Please design the flange round the mouth of an oil-filled battery case, to which the lid is fastened.

The case is open on top, 336 × 1926 mm inside, with 4 mm side walls and 15 mm end walls of weldable aluminium. A row of blocks 330 mm wide must drop through. On your part lies a rubber gasket, 3 mm thick, which covers the band from 2 to 8 mm outside the opening. Round the gasket lies an aluminium frame, 2.5 mm thick, on which the lid comes to rest. The lid so squeezes the gasket by 0.5 mm, and that must hold all the way round.

The relief valve opens at 0.2 bar. Cable fittings stick out of the end walls, with their tops 5 mm below the walls' top edge. The lid comes off on deck for service. The case lives in sea water. Four a year.

A leak would start where the flange bows between screws, so stiffness comes first. At 0.2 bar the lid is pushed up with 0.02 × 336 × 1926 = 12.9 kN, or 2.9 N per mm of edge. Over a 150 mm screw pitch a continuous bar 30 × 12 mm bends by under 0.02 mm from that. The gasket's own push may add a few hundredths, still little against 0.5 mm of squeeze.

The flange is one frame, laser-cut from 12 mm 5052-H32 and welded to the walls. Its window is the full 336 × 1926 mm, so the blocks pass. It is 30 mm wide at the sides and 38 mm at the ends, where it also covers the 15 mm walls.

Thirty-two M8 threads go right through, 12 mm deep, and are drilled in a jig. They stay outside the gasket, so oil cannot reach them. Welding may warp so long a frame; its flatness must be checked before the gasket goes on.

The model, in CadQuery:

```python
"""Tub rim."""

import cadquery as cq

CELL = (330, 171, 220)
CELLS = 11
CELL_STEP = 175
CELL_PLAY = 3
TUB_HALF = CELL[0] / 2 + CELL_PLAY
TUB_L = CELLS * CELL_STEP + 1
RIM_T = 12
RIM_W = 30

rim_window = (
    cq.Workplane("XY")
    .rect(2 * TUB_HALF, TUB_L)
    .extrude(RIM_T)
    .edges("|Z")
    .fillet(6)
)

result = (
    cq.Workplane("XY")
    .rect(2 * (TUB_HALF + RIM_W), TUB_L + 2 * (RIM_W + 8))
    .extrude(RIM_T)
    .edges("|Z")
    .fillet(20)
    .cut(rim_window)
)

# M8 threads, right through the rim
result = (
    result.faces(">Z")
    .workplane(origin=(0, 0, RIM_T))
    .rarray(2 * (TUB_HALF + 19), 150, 2, 13)
    .hole(8)
    .faces(">Z")
    .workplane(origin=(0, 0, RIM_T))
    .rarray(110, TUB_L + 2 * 26, 3, 2)
    .hole(8)
)
```
